A child's infrared remote has a back shell, a coloured key panel and this part, the frame that closes it from the front. Datum: the flat joint with the back shell, and the remote's centre.

- The key panel is 110.2 mm wide and 55.8 mm high, with its face 5 mm above the joint. A flange 1.6 mm wider all round has its upper side at 4 mm. The panel has no screws of its own. Behind it lie a silicone key mat and the circuit board, which rests on ribs of the back shell. The keys stand 6.8 mm above the joint.
- A 5 mm infrared LED lies in the joint, on the centreline, and points out at the top edge. Its tip is 38.2 mm up.
- Four 2.2 mm tapping screws come from behind, at 53 mm left and right, 30.5 mm down and 20 mm up. The back shell has 4.7 mm sockets there, 1 mm deep, and the screws reach 4 mm above the joint.
- The remote may be up to 150 mm wide. The back shell will follow this outline.
- It gets dropped. No screws may show in front. 200,000 a year.

The panel has to be held without screws, so the frame does it. Its face is 1.5 mm thick, from 4 to 5.5 mm above the joint, and the window is just larger than the panel. The flange lies under the face all round, and closing the remote traps it. The face stands 0.5 mm above the panel and guards its edge. Face down, the remote lies on the silicone keys, which stand 1.3 mm above the face and take the scuffs.

I mould it in black ABS, which survives drops. The outline is 133 mm wide and 77 mm high, with wings at both sides for the hands and a bevelled rim. The lower edge has a corner 29 mm out and 34 mm down on both sides: without the left one it would run askew and hang up to 3.6 mm too low there.

Four 4.5 mm bosses stand 1 mm over the joint and enter the back's sockets, so the screws only pull and the bosses locate. Their 1.8 mm pilots stop 0.9 mm under the face, and nothing shows. The LED gets half of a 5.1 mm hole in the joint; the back has the other half, so neither needs a slide. The wings end 39 mm up, 0.8 mm beyond the LED's tip, and take a fall on the top edge. If they ended at 37.5 mm, the tip would stand 0.7 mm beyond them, and the fall would land on it and strain its solder joints. With the LED set 1.5 mm further in instead, the hole would hold little more than its dome. The face has three small dimples on each side.

The model, in CadQuery:

```python
"""Remote front."""

import math
import cadquery as cq

WALL = 1.5
SEAM = 0.1  # each rim stands back so far; the halves bear on their bosses
DRAFT = math.tan(math.radians(1.5))
RIB_DRAFT = math.tan(math.radians(0.7))
PIN_DRAFT = math.tan(math.radians(0.55))
PLAY = 0.1  # a side, where mouldings run or slip


def both(half):
    """An outline from its half at +X, given from the bottom up."""
    return [*half, *((-x, y) for x, y in reversed(half) if x)]


PILOT = 1.8
BOSS = 4.5
SPIGOT = 1
REMOTE = both([(0, -34), (29, -34), (35.5, -38), (57.5, -38), (66.5, -27), (58.5, 10), (62, 23.5), (53, 39), (34, 39), (28.5, 35.5), (0, 35.5)])[1:]  # the wings stand 0.8 beyond the LED's tip
REMOTE_FACE = both([(48, -26.5), (55.3, -17), (46, 27), (43, 29.3)])
REMOTE_HIGH = 5.5
REMOTE_BEVEL = 1.4
DIMPLES = [(49.4 + 2.7 * k, 30.2 - 3.8 * k) for k in range(3)]
REMOTE_SCREWS = [(-53, -30.5), (53, -30.5), (-53, 20), (53, 20)]


def grown(points, by):
    """A polygon with its sides moved out."""
    flat = [cq.Vector(x, y) for x, y in points]
    sides = [b - a for a, b in zip(flat, flat[1:] + flat[:1])]
    normals = [cq.Vector(s.y, -s.x).normalized() for s in sides]
    return [p + (m + n) * (by / (1 + m.dot(n))) for p, m, n in zip(flat, normals[-1:] + normals, normals)]


def ring(points, z, by, radius):
    wire = cq.Wire.makePolygon([cq.Vector(p.x, p.y, z) for p in grown(points, by)], close=True)
    face = cq.Face.makeFromWires(wire)
    return face.fillet2D(radius, face.Vertices()).outerWire()


def posts(points, d, z0, z1, draft):
    """Round posts or holes, d across at z0 and narrowing toward z1."""
    height = z1 - z0
    cone = cq.Solid.makeCone(d / 2, d / 2 - draft * height, height)
    return cq.Workplane("XY", origin=(0, 0, z0)).pushPoints(points).eachpoint(lambda loc: cone.moved(loc), True)


def mirrored(points):
    return [(-x, y) for x, y in points]


REACH = 40  # bosses and ribs run on until they meet the wall
FLANGE_Z = REMOTE_HIGH - WALL


def remote_form(wall=0.0):
    """With a bevel all round."""
    edge = REMOTE_HIGH - REMOTE_BEVEL
    steps = [
        (-1, DRAFT - wall),
        (edge - 0.4 * wall, -DRAFT * edge - wall),
        (REMOTE_HIGH - wall, -DRAFT * edge - REMOTE_BEVEL - 0.4 * wall),
    ]
    return cq.Workplane(obj=cq.Solid.makeLoft([ring(REMOTE, z, by, 2.5) for z, by in steps], True))


def remote_eye():
    return cq.Workplane("XZ", origin=(0, 31, 0)).circle(2.55).extrude(-8)


def face_window():
    steps = [(FLANGE_Z - 1, PLAY - 0.05), (REMOTE_HIGH + 1, PLAY - 0.05 + 0.06 * (REMOTE_HIGH + 2 - FLANGE_Z))]
    return cq.Workplane(obj=cq.Solid.makeLoft([ring(REMOTE_FACE, z, by, 3) for z, by in steps], True))


def make_remote_front():
    # all across the seam, and the room less the bosses in it
    hollow = (
        cq.Workplane("XY", origin=(0, 0, SEAM))
        .rect(400, 400)
        .extrude(-100)
        .union(remote_form(WALL))
        .cut(posts(REMOTE_SCREWS, BOSS, -SPIGOT, REACH, -RIB_DRAFT))
    )
    return (
        remote_form()
        .cut(hollow)
        .cut(face_window())
        .cut(remote_eye())
        .cut(posts(REMOTE_SCREWS, PILOT, -SPIGOT - 0.5, REMOTE_HIGH - 0.9, PIN_DRAFT))
        .cut(posts(DIMPLES + mirrored(DIMPLES), 1.8, REMOTE_HIGH - 0.5, REMOTE_HIGH + 0.5, -0.6))
    )


result = make_remote_front()
```
